Each wheel of a ride-on concrete screed has a solid rubber tyre, bonded to a steel band, that is pressed onto this part. The tyre needs a cylindrical seat of 540 mm diameter and 76 mm width. A flat steel wheel disc, 9.5 mm thick, is cut to suit the inside and sits at the middle of the width. One wheel carries up to 9 kN in ruts, and its motor turns it with up to 700 N m. The wheels run in wet concrete and are hosed clean every day. At four a machine we need 480 a year.

A solid tyre holds no air and is pressed on, so the rim needs neither flanges nor a well: a plain hoop will do. At 480 a year that is a laser-cut strip of S355, rolled round and welded shut, with no form tools. As rolled, it isn't true enough to grip a pressed-on tyre. So the strip is 6.35 mm thick, which makes the hoop 543.2 mm outside, and once the disc is welded in, the seat is turned to 540 mm, within the tyre maker's limits for the press fit.

The finished wall is 4.76 mm. Beside the central disc, 33 mm of rim stand out on each side. Even if only 150 mm of the circumference carried the 9 kN, bending next to the disc would be about 115 MPa. The hoop is 530.5 mm inside, and the disc is welded in there; 700 N m are only 2.6 kN along that weld.

With no flange or groove, nothing holds concrete, and a worn tyre can be pressed off to either side.

The part in CadQuery (millimetres):

```python
"""Rim."""

import cadquery as cq

T5 = 4.76
RIM_D, RIM_W = 540, 76


rim = (
    cq.Workplane("XY", origin=(0, 0, -RIM_W / 2))
    .circle(RIM_D / 2)
    .circle(RIM_D / 2 - T5)
    .extrude(RIM_W)
)

result = rim
```
